- The conductors of an induction rotor: bars through a steel core, joined to each other at both ends.
- Core: 75 mm long, 26.5 mm outside, with 16 closed slots of 11 mm² each, between 8.1 and 12.8 mm from the axis, twisted 22.5 degrees end to end.
- Shaft, fitted later: 12.2 mm across beyond one end of the core, 15 mm beyond the other, widening 19.5 mm out.
- The finished rotor must slide through a 27 mm stator bore, and the core's rim is ground afterwards.
- Two poles; up to 24,000 rpm.
- The maker keeps only common alloys, no pure metals.
- Quantity: 3,000 a year.

Bars that twist inside closed slots cannot be pushed in, so the cage is die cast through the core in one shot, in A380, a common alloy. The core itself is the mould for the bars, and only the two end rings are free to shape.

With 16 bars and two poles, a ring carries 1 / (2 sin 11.25°) = 2.56 times a bar's current. Each ring is 10 mm long with a mean section of about 46 mm², 4.2 times a bar's 11 mm². The rings therefore add only about a sixth to the bars' resistance.

The outside is 26 mm, 0.25 mm a side below the core, so the grinding wheel misses it. The 15.8 mm bore clears the 15 mm shaft by 0.4 mm a side. The outside has 2 degrees of draft and the bore 4, to leave the die.

At 24,000 rpm the rim runs at 33 m/s, which stresses a ring by only about 3 MPa.

The part in build123d (millimetres):

```python
"""Cage."""

from math import radians, sqrt, tan
from build123d import *

DRAFT = 2
CORE_L = 75
BARS, BAR_TIP, BAR_ROOT = 16, (11.3, 3), (9.2, 2.2)  # place and diameter of each round end
SKEW, RING_OD, RING_ID, RING_L = 360 / BARS, 26, 15.8, 10


def slope(angle):
    return tan(radians(angle))


def half_section(outline):
    with BuildSketch(Plane.XZ) as section:
        Polygon(*[(d / 2, z) for d, z in outline], align=None)
    return section.sketch


def rotor_bars():
    (tip, wide), (root, narrow) = BAR_TIP, BAR_ROOT
    lean = (wide - narrow) / 2 / (tip - root)
    outer, inner = [(r - lean * d / 2, sqrt(1 - lean ** 2) * d / 2) for r, d in (BAR_TIP, BAR_ROOT)]
    with BuildSketch() as drop:
        with BuildLine():
            ends = [ThreePointArc((x, y), (end, 0), (x, -y)) for (x, y), end in ((outer, tip + wide / 2), (inner, root - narrow / 2))]
            for side in (0, 1):
                Line(ends[0] @ side, ends[1] @ side)
        make_face()
    bar = Solid.extrude_linear_with_rotation(drop.face(), (0, 0, 0), (0, 0, CORE_L), SKEW)
    return [Rot(0, 0, 360 * k / BARS) * bar for k in range(BARS)]


def end_rings():
    lean = 2 * RING_L * slope(DRAFT)
    with BuildPart() as ends:
        revolve(half_section([(RING_ID, 0), (RING_ID + 2 * lean, -RING_L), (RING_OD - lean, -RING_L), (RING_OD, 0)]))
        mirror(about=Plane.XY.offset(CORE_L / 2))
    return ends.part


with BuildPart() as cage:
    add(end_rings())
    add(rotor_bars())

result = cage.part
```
